The top of a lift's upright must be tied to an overhead plate that rests on separate welded columns. Datum: the overhead plate's underside, at the upright's rear face, on its centre line.

- The upright is 10 mm thick and ends 1 mm below the plate. It has two M5 threads 36 mm down, 18 mm to each side.
- The overhead plate is 8 mm thick, with two 5.5 mm holes 11 mm behind the upright, also 18 mm to each side.
- Column height may differ by up to 1 mm either way.
- An M6 cap screw with a 12 mm washer sits on the upright's rear face, on the centre line, 48 mm down. It slides 3 mm up or down and must be reached from behind.
- The load pulls the upright forward with about 170 N.
- Twenty a year.

170 N is little for four M5 screws, so access and adjustment shape this part. It is a block milled from 6061 and anodised, 56 mm wide, 49 mm high and 26 mm deep.

Its top takes up the height difference. The two holes towards the upright are 7 mm for M5 screws, which lets the block shift 1 mm up or down until it meets the overhead plate. Washers in 13 mm seats, 6.5 mm deep, bridge the large holes. With 19.5 mm of metal under the washer, an M5 x 30 screw fills 9.5 mm of the upright's thread.

Two M5 threads, 10 mm deep, enter the top 11 mm behind the upright.

A slot 16 mm wide and 13 mm high is open at the bottom and runs through the full depth. The M6 screw with its 12 mm washer slides in it, and a key reaches the screw from behind with the block in place.

The part in build123d (millimetres):

```python
"""Tie block. The origin is the brief's datum; x points up and z forward, to the upright."""

from functools import cache
from build123d import *

DOWN = (0, 0, -1)
RIGHT = (1, 0, 0)
CUT = Mode.SUBTRACT


def grid(us, vs):
    return [(u, v) for u in us for v in vs]


def pair(u):
    return (-u, u)


def at_x(x, spots):
    return [(x, y, z) for y, z in spots]


def at_z(z, spots):
    return [(x, y, z) for x, y in spots]


PITCH = {3: 0.5, 4: 0.7, 5: 0.8, 6: 1, 8: 1.25, 16: 2}
COLUMN_H = 602
TIE_W, TIE_D, TIE_H, TIE_GAP, TIE_SCREWS_Y, TIE_SCREW_X, TIE_SCREW_Z = 56, 26, 49, (16, 13), pair(18), 566, 11
TIE_HOLE, TIE_SEAT = 7, (13, 6.5)  # the block is set to the height of the welded columns


def aim(points, way):
    """Places at the points, with z along the way."""
    return [Plane(point, z_dir=way).location for point in points]


def bore(d, points, way, depth):
    """Holes into the face that looks along the way."""
    with Locations(*aim(points, way)):
        Cylinder(d / 2, depth, align=(Align.CENTER, Align.CENTER, Align.MAX), mode=CUT)


def tapped(m, points, way, depth, blind=False):
    bore(m, points, way, depth)
    if blind:
        bore(round(m - PITCH[m] + 0.01, 1), points, way, depth + 3 * PITCH[m])


@cache
def make_tie_block():
    with BuildPart() as tie:
        with BuildSketch():
            Rectangle(TIE_H, TIE_W, align=(Align.MAX, Align.CENTER))
            with Locations((-TIE_H, 0)):
                SlotOverall(2 * TIE_GAP[1], TIE_GAP[0], mode=CUT)  # reaches the M6 screw on the upright
        extrude(amount=-TIE_D)
        for d, depth in ((TIE_HOLE, TIE_D), TIE_SEAT):
            bore(d, at_z(-TIE_D, grid([TIE_SCREW_X - COLUMN_H], TIE_SCREWS_Y)), DOWN, depth)
        tapped(5, at_x(0, grid(TIE_SCREWS_Y, [-TIE_SCREW_Z])), RIGHT, 10, blind=True)
    return tie.part


result = make_tie_block()
```
